- Encloses a greased spur wheel and two pinions behind a steel plate, and carries a gearhead and a brake.
- Datum: the wheel's axis in the plate's rear face; depths run backward.
- Plate: 180 mm bore; M6 threads at radius 103, at 45°, 135°, 180°, 225°, 270° and 315°.
- Wheel: 146 mm across, depth 2 to 22, on a reducer that the plate's bore centres. Pinions: 62 mm across, 100 mm out at 0° and 90°, with 34 mm hubs that reach back to depth 36.
- Gearhead and brake: faces at depth 42, pilots 60 mm, four M6 each on 70 mm circles.
- A 40 mm sleeve turns on the axis, in a 40 × 62 × 7 seal.
- A bracket stands on the case by four 18 mm posts with 10.8 × 2.5 mm spigots, screwed through at 45°, 135°, 225° and 315°.
- The brake holds 36 N·m.
- Room: x within ±152; y up to 154; above y = 118 within ±54; below y = −95 within ±70.
- 20 a year.

Tooth contact depends on the distance between wheel and pinions, so one piece should hold both pinions. The wheel sits on a reducer that the plate carries, and the plate's bore centres that reducer and the case alike. The case is milled from 6061 plate from both sides. A 5 mm spigot centres it in the plate's 180 mm bore, and both 60 mm pilot seats lie 100 mm from that centre.

The brake's 36 N·m puts 36 / 0.029 = 1,240 N on a pinion's teeth, which a 14 mm floor behind the gears takes easily. The room is 28 mm deep, 6 mm more than the wheel needs, and clears its teeth by 8 mm. The gearhead's and brake's screws go in from this room, with their heads sunk 8 mm into the floor.

A 62 mm bore takes the seal, which keeps the grease in.

Six equal counterbores, 11 mm wide and 7 deep, do two jobs: two hide the heads of the case's own screws, and four centre the bracket's posts.

CAD program (CadQuery, mm):

```python
"""Roll gear case."""

import math
import cadquery as cq

CLEAR = {3: 3.4, 4: 4.5, 5: 5.5, 6: 6.6, 8: 9, 10: 11, 12: 13.5, 14: 15.5, 16: 17.5}
SINK = {4: 8, 5: 10, 6: 11, 8: 15, 10: 18, 12: 20, 14: 24}
LEAD = 0.5  # lead-in of seats and spigots
WIDE_PLAY = 0.16
ROLL_UNIT_SPIGOT = 180
GEARHEAD_PILOT = 60
GEARHEAD_PCD = 70
MODULE = 2
WHEEL_TEETH = 71
PINION_TEETH = 29
CENTRES = MODULE * (WHEEL_TEETH + PINION_TEETH) / 2
CASE_R, CASE_NOSE_R, CASE_H, CASE_POCKET, CASE_SCREW_R, CASE_SCREWS = 116, 50, 42, 28, 103, (45, 90, 135, 180, 225, 270, 315)
CASE_ROOM = (81, 43)
CASE_SPIGOT = 5
GEARHEAD_HOLE = 44
CASE_SEAL = (40, 62, 7)  # DIN 3760; closes the case round the sleeve
ROLL_BRAKE_ANGLE = 90


def polar(r, angle):
    return r * math.cos(math.radians(angle)), r * math.sin(math.radians(angle))


def ring_of(pcd, n):
    """A bolt circle; it starts half a step off the x axis."""
    return [polar(pcd / 2, 180 / n + 360 * k / n) for k in range(n)]


def seat(d, depth):
    """Cutter of a seat with a lead-in, from its mouth at z = 0 upward."""
    return (
        cq.Workplane("XZ")
        .polyline([(0, 0), (d / 2 + LEAD, 0), (d / 2, LEAD), (d / 2, depth), (0, depth)])
        .close()
        .revolve(360, (0, 0, 0), (0, 1, 0))
    )


def lean(r0, r1, length):
    return math.degrees(math.asin((r0 - r1) / length))


def pear(r0, r1, length):
    """Two circles on the x axis and their tangents."""
    a = 90 - lean(r0, r1, length)
    x0, y0 = polar(r0, a)
    x1, y1 = polar(r1, a)
    return (
        cq.Workplane("XY")
        .moveTo(x0, y0)
        .threePointArc((-r0, 0), (x0, -y0))
        .lineTo(length + x1, -y1)
        .threePointArc((length + r1, 0), (length + x1, y1))
        .close()
    )


CASE_SPOTS = [polar(CASE_SCREW_R, a) for a in CASE_SCREWS]
GEARHEAD_SCREWS = ring_of(GEARHEAD_PCD, 4)
ROLL_LOBES = (0, ROLL_BRAKE_ANGLE)
ROLL_MOUNTS = [polar(CENTRES, a) for a in ROLL_LOBES]  # of the drive and the brake
BRACKET_SCREWS, ROLL_CASE_SCREWS = CASE_SPOTS[::2], CASE_SPOTS[3::2]  # the motor bracket stands on the roll's gear case


def make_roll_gear_case():
    """Holds two pinions on the one wheel, the drive's and the brake's. z runs forward, toward the plate."""
    spigot = (ROLL_UNIT_SPIGOT - WIDE_PLAY) / 2
    web = CASE_H - CASE_POCKET
    back = cq.Workplane("XY", origin=(0, 0, -CASE_H))
    floor = cq.Workplane("XY", origin=(0, 0, -CASE_POCKET))

    lobe = pear(CASE_R, CASE_NOSE_R, CENTRES).extrude(-CASE_H)
    case = lobe.union(lobe.rotate((0, 0, 0), (0, 0, 1), ROLL_BRAKE_ANGLE))
    case = case.union(
        cq.Workplane("XY").circle(spigot).extrude(CASE_SPIGOT).faces(">Z").edges().chamfer(LEAD)
    )

    room = floor.circle(CASE_ROOM[0]).extrude(CASE_H)
    room = room.union(floor.pushPoints(ROLL_MOUNTS).circle(CASE_ROOM[1]).extrude(CASE_H))
    case = case.cut(room)

    # Pilot, shaft hole and screws of each gearhead
    for x, y in ROLL_MOUNTS:
        screws = [(x + dx, y + dy) for dx, dy in GEARHEAD_SCREWS]
        case = (
            case.cut(seat(GEARHEAD_PILOT, 4).translate((x, y, -CASE_H)))
            .cut(back.center(x, y).circle(GEARHEAD_HOLE / 2).extrude(web))
            .cut(back.pushPoints(screws).circle(CLEAR[6] / 2).extrude(web))
            .cut(floor.pushPoints(screws).circle(SINK[6] / 2).extrude(-(web - 6)))
        )

    case = case.cut(seat(CASE_SEAL[1], CASE_H).translate((0, 0, -CASE_H)))

    screws = BRACKET_SCREWS + ROLL_CASE_SCREWS
    return case.cut(back.pushPoints(screws).circle(CLEAR[6] / 2).extrude(CASE_H)).cut(
        back.pushPoints(screws).circle(SINK[6] / 2).extrude(7)
    )


result = make_roll_gear_case()
```
